A servo motor needs a wall between stator and brake, carrying the rear bearing. Datum: the stator frame's rear face, plus rearward.

The bearing's outer ring, 40 mm across, lies from -10 to +2 mm; it must slide, but not creep round. A 1.9 mm high wave washer behind presses with 70 N. Side load: 380 N. The 17 mm shaft runs on through the wall to the brake.

In front are the frame's 108 mm bore and a wiring board with a 64 mm hole, from -9.5 mm. At +7 mm follow a housing of 112 mm bore and the brake magnet, with a 104 mm pilot, M4 screws at 0, 120 and 240 degrees on a 90 mm circle and 9.3 N m. Its wires cross 32 mm up, in a 7 mm bush.

Four M5 bolts pass on a 128 mm circle, at 32.5 degrees and every 90; M8 screws pass the corners on 145 mm. Angles run anticlockwise from the right, seen from behind. A 3 mm dowel, 56.5 mm to the right of the axis and 19 mm up, passes through into frame and housing.

On top, across frame, wall and housing, sits a cable outlet block 36 mm wide, from -13.5 to +13 mm and 59.5 mm above the axis. Two M3 screws hold it to this wall, at +3.5 mm and 12.5 mm to either side. The power cores come down from it just in front of the datum, through a 14 mm wide slot in the frame. The earth wire ends on this wall. 6,000 a year.

With spigots, ribs, bosses and a hub in one thin wall, this is a die casting in A380, machined only where it mates.

The bearing lies inside the wiring board's hole, so a 48 mm hub reaches 10 mm forward. Its seat ends at +3.9 mm, room for ring and washer, with 3.1 mm of wall behind. A groove 1.3 mm deep holds a 1.5 mm O-ring, which drags on the ring enough to stop creep and still lets it slide.

The web is 3.5 mm thick, stiffened by six ribs that each carry a boss on a 90 mm circle. Three bosses, threaded through their full 7 mm, take the brake's M4 screws: 9.3 / 0.045 / 3 = 69 N each. A fourth takes the earth screw, on a spot-faced seat.

Spigot and bearing seat are turned in one chucking, so the bearing runs true to the frame. The outer faces have 1.8 degrees of draft, and hollow corners clear the M8 screws.

The part in build123d (millimetres):

```python
"""Rear bracket."""

import math
from build123d import *

SIDE, NOTCH, NOTCH_R, EDGE_R, BREAK = 120, 19.5, 9, 2, 0.4
FLANGE_L = 16.5
FRAME_L = 72.5
BRACKET_L = 7
FRAME_X = FLANGE_L
BRACKET_X = FRAME_X + FRAME_L
BRACKET_DRAFT = 1.8
CORE_DRAFT, STOCK, CAST_R, FLOOR_R = 2.5, 0.7, 1.5, 0.6  # draft of cores, machining stock, cast fillets
SPIGOT_L, LEAD_IN, HOLE_LEAD = 3, 0.5, 0.3
SPIGOT_PLAY = 0.08
GRIP = 0.02
PITCH = {2: 0.4, 3: 0.5, 4: 0.7, 5: 0.8, 6: 1, 16: 1.5}  # ISO metric threads
CLEAR = {2: 2.4, 3: 3.4, 4: 4.5, 5: 5.5, 6: 6.6}  # ISO 273 clearance holes
TIE_PCD = 128
TIE_ANGLE = 32.5
TIE_M = 5
RIB_T = 3
POCKET_D = 7.5
DOWEL_D = 3
DOWEL_AT = (56.5, 19)
SEAT_GROOVE_W = 2
REAR_OD = 40
REAR_W = 12
REAR_X = 79
CREEP_GROOVE_DEPTH = 1.3  # an O-ring round the rear bearing lets it slide, but not creep round
WAVE_H = 1.9
FRAME_REAR_D = 108
LEAD_SLOT_W = 14
BRACKET_WEB, BRACKET_HUB_D, BRACKET_HOLE_D, BRACKET_SPIGOT_D, BOSS_D = 3.5, 48, 22, 112, 9.5
BRAKE_LEAD_R = 32
LEAD_BUSH_D = 7
EARTH_ANGLE = 60
EARTH_SEAT_D, EARTH_SEAT = 12, 0.5  # spot-faced, and kept bare of paint
BRAKE_D = 104
BRAKE_PCD = 90
BRAKE_M = 4
BLOCK_SEAT, BLOCK_MARGIN = 0.5, 0.8  # one flat seat, milled below the chamfers and the draft of three pieces
GLAND_X = 86.5
BLOCK_FRONT = 11
BLOCK_L = 26.5
BLOCK_W = 36
BLOCK_M = 3
BLOCK_SCREW_Y = 12.5
BLOCK_SCREW_X = BRACKET_X + BRACKET_L / 2
BLOCK_THREAD = 7
HANGING = (Align.CENTER, Align.CENTER, Align.MAX)


def slope(degrees):
    return math.tan(math.radians(degrees))


def polar(radius, degrees):
    return radius * math.cos(math.radians(degrees)), radius * math.sin(math.radians(degrees))


def pattern(pcd, count, first):
    return [polar(pcd / 2, first + 360 * k / count) for k in range(count)]


TIE_HOLES = pattern(TIE_PCD, 4, TIE_ANGLE)
POCKETS = pattern(TIE_PCD, 4, 90 - TIE_ANGLE)
BRAKE_HOLES = pattern(BRAKE_PCD, 3, 0)
EARTH_HOLE, BRAKE_LEAD_HOLE = polar(BRAKE_PCD / 2, EARTH_ANGLE), (0, BRAKE_LEAD_R)
BLOCK_HOLES = [(BLOCK_SCREW_X - GLAND_X, side * BLOCK_SCREW_Y) for side in (-1, 1)]


def profile(points, plane=Plane.XZ):
    """A closed sketch through points; a third number rounds that corner."""
    with BuildSketch(plane) as sketch:
        with BuildLine():
            Polyline(*[p[:2] for p in points], close=True)
        make_face()
        for u, v, radius in (p for p in points if len(p) == 3):
            fillet(sketch.vertices().sort_by_distance((u, v, 0))[0], radius)
    return sketch.sketch


def outline(z):
    """The section of the body: a square with its corners hollowed for the mounting bolts."""
    half, wall = SIDE / 2, SIDE / 2 - NOTCH
    corner = [(half, wall, EDGE_R), (wall, wall, NOTCH_R), (wall, half, EDGE_R)]
    turned = [(u * c - v * s, u * s + v * c, r) for c, s in ((1, 0), (0, 1), (-1, 0), (0, -1)) for u, v, r in corner]
    return profile(turned, Plane.XY.offset(z))


def skim(line, air):
    """Turns away all that lies between a line of (radius, z) and the height air."""
    revolve(profile([*line, (line[-1][0], air), (line[0][0], air)]), Axis.Z, mode=Mode.SUBTRACT)


def mouths(spots, mouth, floor, plane):
    return Locations(*[plane.location * Location((x, y, mouth), (180 * (floor > mouth), 0, 0)) for x, y in spots])


def drill(spots, d, mouth, floor, lead=0, plane=Plane.XY):
    """Plain holes from the height mouth to floor, with a countersunk lead-in."""
    with mouths(spots, mouth, floor, plane):
        Cylinder(d / 2, abs(floor - mouth), align=HANGING, mode=Mode.SUBTRACT)
        if lead:
            Cone(d / 2, d / 2 + lead, lead, align=HANGING, mode=Mode.SUBTRACT)


def tap(spots, m, mouth, floor, lead=HOLE_LEAD, plane=Plane.XY):
    """Threads from mouth to floor, drilled three pitches deeper."""
    drill(spots, m, mouth, floor, lead, plane)
    drill(spots, m - PITCH[m], mouth, floor + math.copysign(3 * PITCH[m], floor - mouth), 0, plane)


def core(spots, d, mouth, floor, draft=CORE_DRAFT, mode=Mode.SUBTRACT):
    """Tapered holes of a die or mould, d wide at the mouth; or bosses, d wide at the foot."""
    with mouths(spots, mouth, floor, Plane.XY):
        Cone(d / 2 - abs(floor - mouth) * slope(draft), d / 2, abs(floor - mouth), align=HANGING, mode=mode)


def rim(part, z):
    """The outer edges of the end face at z."""
    return max((f for f in part.faces().filter_by(Plane.XY) if abs(f.center().Z - z) < 1e-3), key=lambda f: f.bounding_box().size.X).outer_wire().edges()


def round_floors(part, *heights):
    """Rounds the inside corners of the floors at these heights."""
    solid, corners = part.part, []
    for floor in (f for f in part.faces().filter_by(Plane.XY) if any(abs(f.center().Z - z) < 1e-3 for z in heights)):
        up = floor.normal_at()
        corners += [e for e in floor.edges() if any(solid.is_inside(e @ 0.5 + (up + (e % 0.5).cross(up) * side) / 10) for side in (1, -1))]
    fillet(corners, FLOOR_R)


TOP = Plane(origin=(0, 0, 0), x_dir=(0, 0, 1), z_dir=(0, 1, 0))  # seen from above: along the shaft, across it, height
OUTSIDE = 0.75 * SIDE  # a radius beyond the corners
BLOCK_MIDDLE = (BLOCK_L / 2 - BLOCK_FRONT, 0)


def block_seat(start):
    """The seat of the outlet block, as it lies on the piece that begins at start."""
    return Pos(GLAND_X + BLOCK_MIDDLE[0] - start, 0) * RectangleRounded(BLOCK_L + 2 * BLOCK_MARGIN, BLOCK_W + 2 * BLOCK_MARGIN, 3.5, mode=Mode.PRIVATE)


def sink_block_seat(start):
    with BuildSketch(TOP.offset(SIDE / 2 - BLOCK_SEAT)) as seat:
        add(block_seat(start))
    extrude(seat.sketch, amount=BLOCK_SEAT + 1, mode=Mode.SUBTRACT)


def spigot(d, foot, way):
    """The turned line of a spigot that stands on the face at foot, toward +z or -z, and of that face."""
    r, top = (d - SPIGOT_PLAY) / 2, foot + way * SPIGOT_L
    return [(r - LEAD_IN, top), (r, top - way * LEAD_IN), (r, foot), (OUTSIDE, foot)]


def bore_mouth(d, face, way):
    """The turned lead-in of a bore that runs in from face, toward +z or -z."""
    return [(d / 2 + LEAD_IN, face), (d / 2, face + way * LEAD_IN)]


BRACKET_HUB_END, BRACKET_SEAT = REAR_X - BRACKET_X, REAR_X + REAR_W + WAVE_H - BRACKET_X
BRACKET_FRONT, BRACKET_REAR = spigot(FRAME_REAR_D, 0, -1), spigot(BRACKET_SPIGOT_D, BRACKET_L, 1)
BRACKET_BORE = [*bore_mouth(REAR_OD, BRACKET_HUB_END, 1), (REAR_OD / 2, BRACKET_SEAT), (BRACKET_HOLE_D / 2, BRACKET_SEAT), (BRACKET_HOLE_D / 2, BRACKET_L + 1)]
CREEP_GROOVE_Z = BRACKET_HUB_END + (REAR_W - SEAT_GROOVE_W) / 2
BRAKE_SEAT = [*bore_mouth(BRAKE_D, BRACKET_L + SPIGOT_L, -1), (BRAKE_D / 2, BRACKET_L), (BRACKET_HOLE_D / 2 - 1, BRACKET_L)]


def bracket_casting():
    front, rear, web, back = FRAME_REAR_D / 2 + STOCK, BRACKET_SPIGOT_D / 2 + STOCK, BRACKET_L - BRACKET_WEB, BRACKET_L + STOCK
    inner, hub, bore, hole, seat = FRAME_REAR_D / 2 - 3, BRACKET_HUB_D / 2, REAR_OD / 2 - STOCK, BRACKET_HOLE_D / 2 - STOCK, BRAKE_D / 2 - STOCK
    with BuildPart() as part:
        extrude(outline(-STOCK), amount=BRACKET_L + 2 * STOCK, taper=BRACKET_DRAFT)
        Cylinder(FRAME_REAR_D / 2, 4 * BRACKET_L, mode=Mode.SUBTRACT)
        revolve(profile([  # both spigots, web and bearing hub
            (inner + 0.4, -SPIGOT_L), (front - 0.2, -SPIGOT_L), (front + 0.1, -STOCK), (rear + 0.1, -STOCK), (rear + 0.1, back), (rear - 0.2, BRACKET_L + SPIGOT_L),
            (seat + 0.2, BRACKET_L + SPIGOT_L), (seat - 0.1, back), (hole - 0.1, back), (hole + 0.2, BRACKET_SEAT - STOCK), (bore - 0.4, BRACKET_SEAT - STOCK, 0.6),
            (bore + 0.3, BRACKET_HUB_END), (hub - 0.6, BRACKET_HUB_END), (hub, web, CAST_R), (inner, web, CAST_R)]), Axis.Z)
        with BuildSketch(Plane.XY.offset(web + 0.5)):  # six ribs with a boss each
            with PolarLocations((hub + inner) / 2, 6):
                Rectangle(inner - hub + 3, RIB_T + 0.3)
        extrude(amount=-web - 0.5, taper=2 * CORE_DRAFT)
        with BuildSketch(Plane.XY.offset(web + 0.5)):
            with PolarLocations(BRAKE_PCD / 2 + 1.5, 6):
                SlotOverall(BOSS_D + 3, BOSS_D)
        extrude(amount=-web - 0.5, taper=2 * CORE_DRAFT)
        extrude(profile([(-LEAD_SLOT_W / 2, -STOCK), (LEAD_SLOT_W / 2, -STOCK), (LEAD_SLOT_W / 2 + 0.3, -SPIGOT_L), (-LEAD_SLOT_W / 2 - 0.3, -SPIGOT_L)],
                        Plane.XZ.offset(3 - inner)), amount=-10, mode=Mode.SUBTRACT)  # gap for the power cores
        core([BRAKE_LEAD_HOLE], LEAD_BUSH_D + 1, web, back, 2 * CORE_DRAFT)
        core(TIE_HOLES, CLEAR[TIE_M] - 0.4, -STOCK, back, 3.3)
        core(POCKETS, POCKET_D, -STOCK, web, 2 * CORE_DRAFT)
        round_floors(part, web)
    return part.part


with BuildPart() as part:
    add(bracket_casting())
    skim(BRACKET_FRONT, -20)
    skim([*BRACKET_BORE, (0, BRACKET_L + 1)], -20)
    skim(BRACKET_REAR, 20)
    skim(BRAKE_SEAT, 20)
    chamfer(rim(part, 0), BREAK)
    drill([(0, 0)], REAR_OD + 2 * CREEP_GROOVE_DEPTH, CREEP_GROOVE_Z, CREEP_GROOVE_Z + SEAT_GROOVE_W)
    drill([EARTH_HOLE], EARTH_SEAT_D, -SPIGOT_L, EARTH_SEAT)
    drill(TIE_HOLES, CLEAR[TIE_M], BRACKET_L, 0)
    drill([*BRAKE_HOLES, EARTH_HOLE], BRAKE_M, BRACKET_L, 0, HOLE_LEAD)
    drill([DOWEL_AT], DOWEL_D - GRIP, BRACKET_L, 0, HOLE_LEAD)
    sink_block_seat(BRACKET_X)
    tap([(BRACKET_L / 2, y) for _, y in BLOCK_HOLES], BLOCK_M, 0, -BLOCK_THREAD, plane=TOP.offset(SIDE / 2 - BLOCK_SEAT))

result = part.part
```
